Under each motor of an outdoor quadcopter hangs a speed controller. It needs a cover against rain and fingers, which comes off for service.

Measured from the rotor axis and the underside of the motor's aluminium seat, x positive away from the body:

- The seat's outline is two arcs joined by tangents: radius 22 about x = 0 and radius 9 about x = -59. The cover should follow it.
- M2 threads in the seat at (18, 0) and (-43, ±10.2), for M2 x 5 screws from below. The seat is 2.5 thick; heads are 3.8 across.
- The board lies 3 to 4 below the seat, from x = -39 to 13.5 and up to 17.1 either side. Parts up to 4 tall hang under its middle.
- Its screw heads reach 6 below the seat at (-28, ±10.4) and (7.6, ±14.4).
- Water that gets in must get out.
- Loads are finger pressure and propeller wash. 240 a year, no moulds.

The cover is a bowl that starts on the seat's outline and tapers to a small flat bottom 19 mm down. The taper gives the propeller's wash a smooth body to pass, and it still clears the board's screw heads.

I have it laser sintered in PA12, since there is no money for a mould. The 1 mm wall is enough for finger pressure, and the open top lets the powder out.

Each screw sits in a well that is open to the side and below, so a straight driver reaches it. The well leaves 2.5 mm of plastic under the head. An M2 x 5 screw then enters the seat by 2.5 mm, its full thickness, and does not stand out above it. The wells are 4.4 mm wide for the 3.8 mm heads.

A 3 mm hole at the lowest point drains the pod.

CAD program (FreeCAD, mm):

```python
"""Pod cover."""

import math
import FreeCAD as App
import Part
from FreeCAD import Vector

M2_CLEAR = 2.4
THIN_WALL = 1.0
WALL = 1.2
POD_ROWS = [(0, 22, 9, 59), (-4.5, 21.4, 8.4, 54), (-9.5, 19.5, 6.5, 44.5), (-14.5, 15.6, 4.5, 31), (-17.5, 11, 3.5, 19), (-19, 6.5, 2.5, 9)]  # depth, nose radius, tail radius, length between them
POD_SCREWS, POD_FLOOR, DRAIN_D = [(18, 0), (-43, 10.2), (-43, -10.2)], 2.5, 3


def polar(radius, angle):
    return radius * math.cos(math.radians(angle)), radius * math.sin(math.radians(angle))


def rounds(d, z0, z1, places=((0, 0),)):
    """Bosses or holes between two heights."""
    return [Part.makeCylinder(d / 2, abs(z1 - z0), Vector(x, y, min(z0, z1))) for x, y in places]


def bar(a, b, width, z):
    """A strip or slot with round ends, as a face at height z."""
    a, b = Vector(*a, z), Vector(*b, z)
    along = (b - a).normalize() * (width / 2)
    side = Vector(-along.y, along.x, 0)
    return Part.Face(Part.Wire([
        Part.Arc(a + side, a - along, a - side).toShape(),
        Part.LineSegment(a - side, b - side).toShape(),
        Part.Arc(b - side, b + along, b + side).toShape(),
        Part.LineSegment(b + side, a + side).toShape(),
    ]))


def teardrop(nose, tail, length, z):
    """Two circles, at x = 0 and x = -length, joined by their tangents."""
    angle = 90 + math.degrees(math.asin((nose - tail) / length))
    (ax, ay), (bx, by) = polar(nose, angle), polar(tail, angle)
    a0, a1 = Vector(ax, -ay, z), Vector(ax, ay, z)
    b0, b1 = Vector(bx - length, -by, z), Vector(bx - length, by, z)
    return Part.Wire([
        Part.Arc(a0, Vector(nose, 0, z), a1).toShape(),
        Part.LineSegment(a1, b1).toShape(),
        Part.Arc(b1, Vector(-length - tail, 0, z), b0).toShape(),
        Part.LineSegment(b0, a0).toShape(),
    ])


bottom = POD_ROWS[-1][0]
room = Part.makeLoft([teardrop(nose - THIN_WALL, tail - THIN_WALL, length - 1, z * (1 + THIN_WALL / bottom)) for z, nose, tail, length in POD_ROWS], True, False, False, 8)
posts = rounds(6.6, bottom, 0, POD_SCREWS)
for post, (x, y) in zip(posts, POD_SCREWS):
    # turn the seam of the cylinder into the outer wall, so each post keeps one round face
    post.rotate(Vector(x, y, 0), Vector(0, 0, 1), math.degrees(math.atan2(y, 0)))
room = room.cut(posts)

cover = Part.makeLoft([teardrop(*row, z) for z, *row in POD_ROWS], True, False, False, 8)
cover = cover.cut(room)
# screw wells, open to the side
wells = [bar((x, y), (x, 2 * y) if y else (2 * x, 0), 4.4, -POD_FLOOR).extrude(Vector(0, 0, bottom)) for x, y in POD_SCREWS]
cover = cover.cut(wells)
cover = cover.cut(rounds(M2_CLEAR, bottom, 0, POD_SCREWS))
cover = cover.cut(rounds(DRAIN_D, bottom, bottom + 2 * WALL))

result = cover
Part.show(result)
```
